The welding head's bracket must stand 42 mm in front of the robot's tool flange to keep clear of the wrist. Your part fills that gap. Take the flange's face as datum, with z forward.

The flange follows ISO 9409-1-50-4-M6: 63 mm outside, a 31.5 mm pilot bore, four M6 threads on a 50 mm circle and a 6 mm dowel hole on the same circle, midway between two threads. Screw heads lie 6.5 mm down in the pilot bore. The bracket's back has the same pattern and a pilot bore 5 mm deep. Long M6 screws go from the bracket into the flange, and one long dowel should line up all three pieces.

Peak torques are 45 N m about z and 90 N m across it. Weight here costs payload. Open to spatter; 300 a year.

Weight and truth between the two ends matter most. I turn the spacer from 6061-T6 and anodise it. It weighs about 0.3 kg; steel would weigh 0.9 kg, out of a 10 kg payload.

Each end has a spigot of 31.47 mm for the pilot bores. The rear one is 5.5 mm long and stops 1 mm short of the screw heads; the front one is 4 mm long in its 5 mm bore. So both ends seat on their flat faces, 42 mm apart.

The body keeps the full 63 mm. At 90 N m its bending stress is only about 4 MPa, so a 20 mm bore through the middle takes out weight safely. Four 6.6 mm holes pass the screws. The dowel hole is reamed straight through, so one pin clocks flange, spacer and bracket. Without friction it would carry 45 / 0.025 = 1,800 N, or 64 MPa in shear.

The part in build123d (millimetres):

```python
"""Tool spacer."""

import math
from typing import NamedTuple
from build123d import *

FIT = 0.03  # comes off every pilot and spigot
LEAD = 0.5  # lead-in chamfer
PITCH = {3: 0.5, 4: 0.7, 5: 0.8, 6: 1, 8: 1.25, 10: 1.5, 12: 1.75, 16: 2}
CLEAR = {3: 3.4, 4: 4.5, 5: 5.5, 6: 6.6, 8: 9, 10: 11, 12: 13.5, 16: 17.5}
SINK_D = {3: 6.5, 4: 8, 5: 10, 6: 11, 8: 15, 10: 18, 12: 20, 16: 32}
POINT = 140  # drills


class Holes(NamedTuple):
    """A pattern of holes. They enter at face, whose normal points out of the metal."""

    face: Plane
    at: list
    d: float  # the hole, or the thread
    depth: float
    kind: str = "through"  # through, blind, tap, tap through, ream, ream through
    sink: tuple = ()  # counterbore: diameter, depth
    pitch: float = 0  # of a fine thread


def flat(z, way=1, x=0, y=0):
    return Plane((x, y, z), (1, 0, 0), (0, 0, way))


def polar(r, angle):
    return r * math.cos(math.radians(angle)), r * math.sin(math.radians(angle))


def ring(pcd, n, start=0):
    return [polar(pcd / 2, start + 360 * k / n) for k in range(n)]


def passing(face, at, m, depth, sunk=0):
    """Clearance holes for screws of thread m."""
    return Holes(face, at, CLEAR[m], depth, "through", (SINK_D[m], sunk) if sunk else ())


ISO_D, ISO_PILOT, ISO_HOLES, ISO_DOWEL = 63, 31.5, ring(50, 4, 45), [(0, 25)]  # ISO 9409-1-50-4-M6
SPACER_L = 42


def outline(points, on=Plane.XY):
    """A face through points (x, y), or (x, y, radius) where the corner is rounded."""
    face = Face(Wire.make_polygon([p[:2] for p in points]))
    for x, y, *radius in points:
        if radius and radius[0]:
            face = face.fillet_2d(radius[0], [min(face.vertices(), key=lambda v: math.hypot(v.X - x, v.Y - y))])
    return on * (face if face.normal_at().Z > 0 else -face)


def corners(profile):
    """A turned section (diameter, z), or (diameter, z, chamfer), as points (radius, z) with the chamfers cut."""
    spots, out = [Vector(p[0] / 2, p[1]) for p in profile], []
    for k, (p, here) in enumerate(zip(profile, spots)):
        near = (spots[k - 1], spots[(k + 1) % len(spots)])
        out += [here + (n - here).normalized() * p[2] for n in near] if len(p) > 2 and p[2] else [here]
    return [(p.X, p.Y) for p in out]


def turned(profile):
    """The half section of a turned piece, to be revolved about z."""
    return outline(corners(profile), Plane.XZ)


def spun(profile, on=Plane.XY):
    return on * Solid.revolve(turned(profile), 360, Axis.Z)


def hole_sizes(holes):
    """The drill for a pattern, and how deep its full diameter goes."""
    pitch = holes.pitch or PITCH.get(holes.d, 0)
    d = round(holes.d - pitch * ("tap" in holes.kind) - 0.2 * ("ream" in holes.kind), 1)
    return d, holes.depth + {"tap": 3 * pitch, "ream": 1}.get(holes.kind, 0)


def drill(*patterns):
    for holes in patterns:
        d, deep = hole_sizes(holes)
        sunk = [(holes.sink[0], 2), (holes.sink[0], -holes.sink[1]), (holes.d, -holes.sink[1])] if holes.sink else [(holes.d, 0.5)]
        if "through" in holes.kind:
            rest = [(holes.d, -deep - 0.5), (0, -deep - 0.5)]
        else:
            rest = [(holes.d, -holes.depth), (d, -holes.depth)] * (d < holes.d) + [(d, -deep), (0, -deep - d / 2 / math.tan(math.radians(POINT / 2)))]
        tool = spun([(0, sunk[0][1]), *sunk, *rest])
        add([holes.face * (Pos(*p) * tool) for p in holes.at], mode=Mode.SUBTRACT)


SPACER = [(20, -5.5, LEAD), (ISO_PILOT - FIT, -5.5, LEAD), (ISO_PILOT - FIT, 0), (ISO_D, 0, LEAD), (ISO_D, SPACER_L, LEAD), (ISO_PILOT - FIT, SPACER_L),
          (ISO_PILOT - FIT, SPACER_L + 4, LEAD), (20, SPACER_L + 4, LEAD)]
SPACER_HOLES = passing(flat(SPACER_L), ISO_HOLES, 6, SPACER_L)
SPACER_DOWEL = Holes(flat(SPACER_L), ISO_DOWEL, 6, SPACER_L, "ream through")

with BuildPart() as spacer:
    revolve(turned(SPACER), Axis.Z)
    drill(SPACER_HOLES, SPACER_DOWEL)

result = spacer.part
```
